This is the hard core of a cryotube's screw cap. Heights are from the free gasket's underside, up positive; angles from level.

The polypropylene tube has a Ø10.7 mouth, a 30° seat (Ø10.5 at −1.8) and a Ø9.9 neck. Its right-hand groove is Ø10.6, pitch 3, 0.77 wide at Ø10.4, flanks 15° above and 45° below, and ends near −7.4; the upper edge crosses the front at −4.78. The rim's flat, Ø11.0 to Ø11.8, sinks 0.2 into the gasket.

That 1 mm gasket is part of a soft grip moulded over your part, Ø12.2 outside (Ø12.5 at its foot band and finger pads), top at 7.5, with a recess 0.5 deep. A decapper bit needs six lobes, Ø7.8 and Ø6.2, rib noses R1.5, floor at 3.65.

Torque is 80 N·mm, at most 150; thrust 170 N; −196 °C, and 121 °C when loose. Freezing samples want air space below the cap. We need 3,000,000 a year.

HDPE runs on polypropylene without a slip additive and is the tougher of the two in the cold. At 121 °C it softens, which is still to be tested. It is injection moulded, with opposed cores for socket and hollow and two slides for the thread.

The thread is Ø10.4 over Ø9.5, which leaves 0.2 mm of play in the groove. A 0.5 mm chamfer on the plug's end also tapers the thread's start, so it finds the mouth.

A Ø10.5 collar centres the cap with 0.2 of play. Its 30° underside meets the tube's seat 0.1 mm past home, so overtightening goes into hard plastic. The Ø11.8 flange backs the gasket over the rim's whole flat.

Six flutes, 0.3 deep, key the grip against turning. They sit behind the socket's inward ribs, where the wall is thickest.

The plug is hollow, Ø7.4 and 9.5 deep. That gives 0.37 ml of air space and leaves 1.75 mm under the socket.

The part in CadQuery (millimetres):

```python
"""Cap body."""

import math
import cadquery as cq

LAND_D = 11.8
SEAT_ANGLE = 30
PITCH = 3.0
THREAD_FRONT = -4.8  # upper edge of the cap's crest at the front, from the gasket's face
CREST_D, ROOT_D, CREST_W = 10.4, 9.5, 0.6
LOAD_FLANK, BACK_FLANK = 15, 45  # the flatter flank locks sideways and doesn't wedge the neck open
RIDGE_END = -2.55  # the cap's ridge runs from here down into the plug's chamfer
RIDGE_TURNS = 2
ROOT_BLEND = 0.1  # eases the corner at the foot of the ridge
HEAD_H, PLUG_L = 7.5, 7.6
PLUG_CHAMFER = 0.5  # finds the mouth from 1.2 aside, and runs the thread in
COLLAR_D, COLLAR_L = 10.5, 1.7  # centres the cap in the mouth
HOLLOW_D, HOLLOW_DEPTH, HOLLOW_DRAFT = 7.4, 9.5, 2
FLANGE_D, FLANGE_LAND, FLANGE_CONE = LAND_D, 0.3, 0.6  # backs the gasket over the rim's whole flat
HUB_D = 10.6
FLUTE_R, FLUTE_DEPTH = 1.0, 0.3  # key the soft grip
DRAFT, CORNER_R = 0.5, 0.4
SOCKET_D, SOCKET_MINOR_D = 7.8, 6.2
LOBES, LOBE_R = 6, 1.5
SOCKET_DEPTH = 3.85
RECESS_DEPTH = 0.5
GASKET_T = 1.0
HUB_TOP = HEAD_H - RECESS_DEPTH
FLANGE_TOP = GASKET_T + FLANGE_LAND + FLANGE_CONE


def slope(from_d, to_d, angle):
    """Height that a cone at this angle to the level gains between two diameters."""
    return (from_d - to_d) / 2 * math.tan(math.radians(angle))


def thread(outer_d, bottom, turns, above=0, below=0):
    """Half turns of the cap's ridge, rising from height bottom; with play above and below, of the tube's groove."""
    blend_d, foot_d = ROOT_D + 2 * ROOT_BLEND, ROOT_D - 2 * ROOT_BLEND
    upper = [(d / 2, above + slope(CREST_D, d, LOAD_FLANK)) for d in (outer_d, blend_d)]
    blend = (foot_d / 2, upper[1][1] + 2 * ROOT_BLEND)
    lower = [(d / 2, -CREST_W - below - slope(CREST_D, d, BACK_FLANK)) for d in (foot_d, outer_d)]
    helix = cq.Workplane(obj=cq.Wire.makeHelix(PITCH, PITCH / 2, ROOT_D / 2))
    half_turn = (
        cq.Workplane("XZ")
        .polyline([*upper, blend, *lower])
        .close()
        .sweep(helix, isFrenet=True)
        .val()
    )
    heights = [bottom + k * PITCH / 2 for k in range(round(2 * turns))]
    return cq.Workplane().newObject(
        [
            half_turn.rotate(
                (0, 0, 0), (0, 0, 1), 360 * (z - THREAD_FRONT) / PITCH - 90
            ).translate((0, 0, z))
            for z in heights
        ]
    )


def make_cap_blank():
    """The cap body before thread, socket and hollow."""
    profile = cq.Sketch().polygon(
        [
            (0, -PLUG_L),
            (ROOT_D / 2, -PLUG_L),
            (ROOT_D / 2, -COLLAR_L - slope(COLLAR_D, ROOT_D, SEAT_ANGLE)),
            (COLLAR_D / 2, -COLLAR_L),
            (COLLAR_D / 2, GASKET_T),
            (FLANGE_D / 2, GASKET_T),
            (FLANGE_D / 2, GASKET_T + FLANGE_LAND),
            (HUB_D / 2, FLANGE_TOP),
            (0, FLANGE_TOP),
            (0, -PLUG_L),
        ]
    )
    for corner in (COLLAR_D / 2, GASKET_T, 0), (ROOT_D / 2, -COLLAR_L, 0):
        profile = (
            profile.vertices(cq.selectors.NearestToPointSelector(corner))
            .fillet(CORNER_R / 2)
            .reset()
        )
    blank = cq.Workplane("YZ").placeSketch(profile).revolve(360, (0, 0, 0), (0, 1, 0))

    # Hub, fluted behind each of the socket's inward ribs
    hub_outline = (
        cq.Sketch()
        .circle(HUB_D / 2)
        .parray(HUB_D / 2 - FLUTE_DEPTH + FLUTE_R, 90, 360, LOBES)
        .circle(FLUTE_R, mode="s")
        .reset()
        .clean()
    )
    hub = (
        cq.Workplane("XY", origin=(0, 0, FLANGE_TOP))
        .placeSketch(hub_outline)
        .extrude(HUB_TOP - FLANGE_TOP, taper=DRAFT)
    )
    return blank.union(hub)


ridge = thread(CREST_D, RIDGE_END - RIDGE_TURNS * PITCH, RIDGE_TURNS)
body = make_cap_blank().union(ridge, tol=1e-5)

# One chamfer over the plug's end and the start of the thread
tip_r, height = ROOT_D / 2 - PLUG_CHAMFER, PLUG_L + HEAD_H
tip_cone = (
    cq.Workplane("YZ")
    .polyline([(0, -PLUG_L), (tip_r, -PLUG_L), (tip_r + height, HEAD_H), (0, HEAD_H)])
    .close()
    .revolve(360, (0, 0, 0), (0, 1, 0))
)
body = body.intersect(tip_cone)

# Socket
socket_outline = (
    cq.Sketch()
    .circle(SOCKET_D / 2)
    .parray(SOCKET_MINOR_D / 2 + LOBE_R, 90, 360, LOBES)
    .circle(LOBE_R, mode="s")
    .reset()
    .clean()
)
socket = (
    cq.Workplane("XY", origin=(0, 0, HUB_TOP))
    .placeSketch(socket_outline)
    .extrude(RECESS_DEPTH - SOCKET_DEPTH, taper=DRAFT)
)
body = (
    body.cut(socket)
    .faces(cq.selectors.NearestToPointSelector((0, 0, HEAD_H - SOCKET_DEPTH)))
    .edges()
    .fillet(CORNER_R)
)

# Hollow of the plug
hollow = (
    cq.Workplane("XY", origin=(0, 0, -PLUG_L))
    .circle(HOLLOW_D / 2)
    .extrude(HOLLOW_DEPTH, taper=HOLLOW_DRAFT)
)
body = (
    body.cut(hollow)
    .faces(cq.selectors.NearestToPointSelector((0, 0, HOLLOW_DEPTH - PLUG_L)))
    .edges()
    .fillet(CORNER_R)
)

result = body
```
